The spray boom on each side of the drone needs its main member: it carries two nozzles well out from the landing gear.

Distances run from its inner end:
- A hinge fitting with a 16.2 mm bore takes the first 28 mm, bonded.
- An inner nozzle's clamp is centred at 554 mm. Two stays hook on there and hold that point up and fore and aft.
- The end nozzle's clamp is centred at 1,057 mm. Both clamps have 16.1 mm bores and are 26 mm wide.
- A ribbed plug for a 14 mm bore closes the outer end.

The end nozzle with its clamp weighs about 0.1 kg. People will catch the boom's end as they walk past, so allow 30 N there in any direction. That goes too for the boom folded up for transport, when the stays are off and a pin locks the hinge. Liquid runs in a separate hose tied along the outside. Weather and spray chemicals apply. Yearly quantity: 80.

The worst bending is at the hinge's mouth, from a knock on the free end while the boom is folded up without its stays: 30 N × 1.047 m = 31 N m. A 16 × 1 tube has a section modulus of 166 mm³, so it sees 189 MPa. In 7075-T6, which yields at some 500, that springs back, and the end gives by about 120. Spread, the boom bends most at the stays: 30 N × 0.508 m = 15 N m, or 92 MPa, and the end gives by about 30, half of it from the bend inside the stays. Its own weight and the nozzle's add only some 4 MPa.

The bores of the hinge and the clamps settle the outside at 16. In the hinge that leaves 0.1 all round for adhesive.

It is 1,075 long, so that 5 mm stand out past the end clamp and its whole width grips.

There are no holes. The clamps grip by friction, so the end nozzle can be moved for a trial, and no drilled section sits beside the stays, where the bending peaks with the boom spread. It is stock tube, sawn to length and anodised.

The part in build123d (millimetres):

```python
"""Boom tube."""

from build123d import *

TUBE_HOLE = 4.2  # for tubes that are bolted across; this one isn't
BAR_D = 16
BAR_WALL = 1
BOOM_L = 1075
DOWN = (Align.CENTER, Align.CENTER, Align.MAX)
CUT = Mode.SUBTRACT


def bore(d, depth, lead=0):
    """A hole down from each current location, with a chamfer at its mouth."""
    Cylinder(d / 2, depth, align=DOWN, mode=CUT)
    if lead:
        Cone(d / 2, d / 2 + lead, lead, align=DOWN, mode=CUT)


d = BAR_D
wall = BAR_WALL
length = BOOM_L
bolts = ()

with BuildPart() as tube:
    with BuildSketch(Plane.YZ):
        Circle(d / 2)
        Circle(d / 2 - wall, mode=CUT)
    extrude(amount=length)
    for x in bolts:
        with Locations((x, 0, d / 2)):
            bore(TUBE_HOLE, d)

result = tube.part
```
